Please design the gear that drives a paper-cup dispenser. It sits on a geared motor's shaft and turns a plastic ring gear: 63 teeth, module 1.5, pressure angle 20 degrees, axes 69.75 mm apart. Heights are from the top of the mounting plate. The ring's teeth lie from 8.5 to 15.5 mm. The ring turns on a fixed plastic flange, 100 mm across, whose top is at 8.4 mm. The motor's shaft comes up through the plate; it is 8 mm thick, ends at 11 mm, and has a flat 3 mm from its centre. The gear must be fixed to it so that it can be removed from above the plate.

The motor gives 1.8 N·m, 3 at peak, at about 24 rpm, for one short turn a cup. No grease is allowed near the cups. 200 a year.

The distance fixes the teeth: 2 x 69.75 / 1.5 = 93, less 63 leaves 30. The pitch circle is 45 mm.

The ring is plastic, so a metal partner can run dry against it. Aluminium is light to cut and holds a set screw's thread, which plastic would let creep. Anodising hardens the flanks.

The teeth are 7 mm wide and lie from 8.8 to 15.8 mm, 0.3 mm higher than the ring's, so 6.7 mm of their width meshes. At 3 N·m they carry 3 / 0.0225 = 133 N, about 37 MPa at the root. Each tooth is 0.2 mm thin, for play.

Below the teeth a 22 mm hub reaches down to 0.5 mm above the plate. An M4 thread crosses it at 4.5 mm, where a key passes under the teeth, and the screw presses on the shaft's flat. The hub is well inside the tooth roots, so the hob runs out freely. The bore is 8.05 mm right through.

The teeth are raised because of the ring's flange. Their tips come within 69.75 - 24 = 45.75 mm of the ring's axis, so they pass 4.25 mm over the flange. Level with the ring's teeth they would have only 0.1 mm beneath them, and nothing but the screw holds the height. Raised, they clear the flange by 0.4 mm. Fix the gear with a 0.5 mm shim between hub and plate that is drawn out once the screw is tight.

The part in CadQuery (millimetres):

```python
"""Drive pinion."""

import math
import cadquery as cq

SIDES = (-1, 1)
MODULE = 1.5
DRIVE_TEETH = 30
GEAR_Z = 8.5
GEAR_W = 7
BACKLASH = 0.2
WORM_SHAFT = 8


def polar(radius, angle):
    return radius * math.cos(math.radians(angle)), radius * math.sin(math.radians(angle))


def gear(teeth, z):
    """Involute teeth of 20 degrees, the first on +x."""
    pitch, pressure = MODULE * teeth / 2, math.radians(20)
    base, root, tip = pitch * math.cos(pressure), pitch - 1.25 * MODULE, pitch + MODULE

    def flank(radius, middle, side):
        roll = math.acos(min(base / radius, 1))
        half = (math.pi * MODULE - 2 * BACKLASH) / (4 * pitch) + math.tan(pressure) - pressure - math.tan(roll) + roll
        return polar(radius, middle + side * math.degrees(half))

    start, step = max(base, root), 360 / teeth
    radii = [start + (tip - start) * f for f in (0, 0.2, 0.5, 1)]
    profile = cq.Workplane("XY", origin=(0, 0, z)).moveTo(*flank(root, 0, -1))
    for middle in (k * step for k in range(teeth)):
        rising, falling = [[flank(r, middle, side) for r in radii] for side in SIDES]
        falling.reverse()
        if base > root:
            profile = profile.lineTo(*rising[0])
        profile = (
            profile.spline(rising[1:], includeCurrent=True)
            .threePointArc(polar(tip, middle), falling[0])
            .spline(falling[1:], includeCurrent=True)
        )
        if base > root:
            profile = profile.lineTo(*flank(root, middle, 1))
        profile = profile.threePointArc(polar(root, middle + step / 2), flank(root, middle + step, -1))
    return profile.close().extrude(GEAR_W)


hub = cq.Workplane("XY", origin=(0, 0, 0.5)).circle(22 / 2).extrude(GEAR_Z)
bore = cq.Workplane("XY").circle((WORM_SHAFT + 0.05) / 2).extrude(20)
cross_hole = cq.Workplane("YZ", origin=(0, 0, 4.5)).circle(4 / 2).extrude(11)

pinion = (
    gear(DRIVE_TEETH, GEAR_Z + 0.3)  # the tips pass over the ring's flange
    .union(hub)
    .cut(bore)
    .cut(cross_hole)
)

result = pinion
```
